A small gear is fixed on a 1.0 mm stainless shaft in a toy gearbox. Between its face and the gearbox's end wall we need a spacer that turns with the shaft and acts as its end stop. Take the spacer's end at the wall as zero.

The gear's face is at 7.7 mm. The wall is ABS, has a 1.1 mm hole for the shaft, and stands 0.2 mm clear in the middle of the play. Over the first 3 mm a pillar's face is 2.9 mm from the shaft's axis, and from 5.5 mm on another gear's disc comes within 4.0 mm.

When someone presses the propeller on the shaft's far end, up to 26 N goes through this part into the wall. Otherwise it runs dry at 3,000 rpm and hardly loaded. It is slid on from the wall's end in a jig. Yearly need: 200,000.

The spacer rubs on ABS without grease, so it is injection moulded in acetal, which slides well on it.

It is 7.7 mm long in two steps: 3 mm across for 4.4 mm at the wall's end, then 3.8 mm at the gear. Both stay well inside the room given. The outer edge at the wall is chamfered by 0.3 mm, leaving a ring of about 2.4 mm round the 1.1 mm hole. The 26 N press then puts 26 / 3.6 mm² = 7 MPa on the wall, which ABS takes.

A moulded bore varies by more than a plain press fit on 1 mm wire allows. The bore is therefore 1.04 mm and slides freely, and three crush ribs do the gripping. They are 20° wide, 1 mm long and 0.1 mm tight over their crests. They sit just behind the countersunk mouth at the gear's end, where the shaft enters, with short ramps to lead it in.

The model, in OpenSCAD:

```openscad
// Hub sleeve.

$fn = 96;

DRAFT = 1;
LEAD_IN = 0.3;
SHAFT_D = 1;
SHAFT_BORE = 1.04;  // slides freely on the smooth wire, which three crush ribs grip
SHAFT_CRUSH = 0.1;  // over its ribs the bore is so much smaller than the wire
SHAFT_RIB_L = 1;
SHAFT_RIB_ARC = 20;
SHAFT_RIB_RAMP = 0.15;
SHAFT_RIB_START = 0.35;  // from the gear's end, behind the countersunk mouth
SLEEVE_STEPS = [[3, 4.4], [3.8, 3.3]];
SLOPE = tan(DRAFT);

small_d = SLEEVE_STEPS[0][0];
small_l = SLEEVE_STEPS[0][1];
large_d = SLEEVE_STEPS[1][0];
large_l = SLEEVE_STEPS[1][1];

// Three crush ribs in a bore for the smooth shaft, which enters along +z over their ramps.
module shaft_ribs(length, arc = SHAFT_RIB_ARC) {
    crest = (SHAFT_D - SHAFT_CRUSH) / 2;
    root = SHAFT_BORE / 2 + 0.05;
    for (a = [0, 120, 240])
        rotate([0, 0, a - arc / 2])
            rotate_extrude(angle = arc)
                polygon([[crest, 0], [root, -SHAFT_RIB_RAMP], [root, length], [crest, length]]);
}

// The two drafted steps, with a lead-in at the small end and a countersunk bore.
module sleeve_body() {
    bore = SHAFT_BORE / 2;
    mouth = SHAFT_D / 2 + 0.2;
    top = small_l + large_l;
    rotate_extrude()
        polygon([
            [bore, 0],
            [small_d / 2 - LEAD_IN, 0],
            [small_d / 2 + LEAD_IN * sin(DRAFT), LEAD_IN * cos(DRAFT)],
            [small_d / 2 + SLOPE * small_l, small_l],
            [large_d / 2, small_l],
            [large_d / 2 + SLOPE * large_l, top],
            [mouth, top],
            [bore, top - (mouth - bore)]
        ]);
}

union() {
    sleeve_body();
    translate([0, 0, small_l + large_l - SHAFT_RIB_START])
        rotate([180, 0, 90])
            shaft_ribs(SHAFT_RIB_L);
}
```
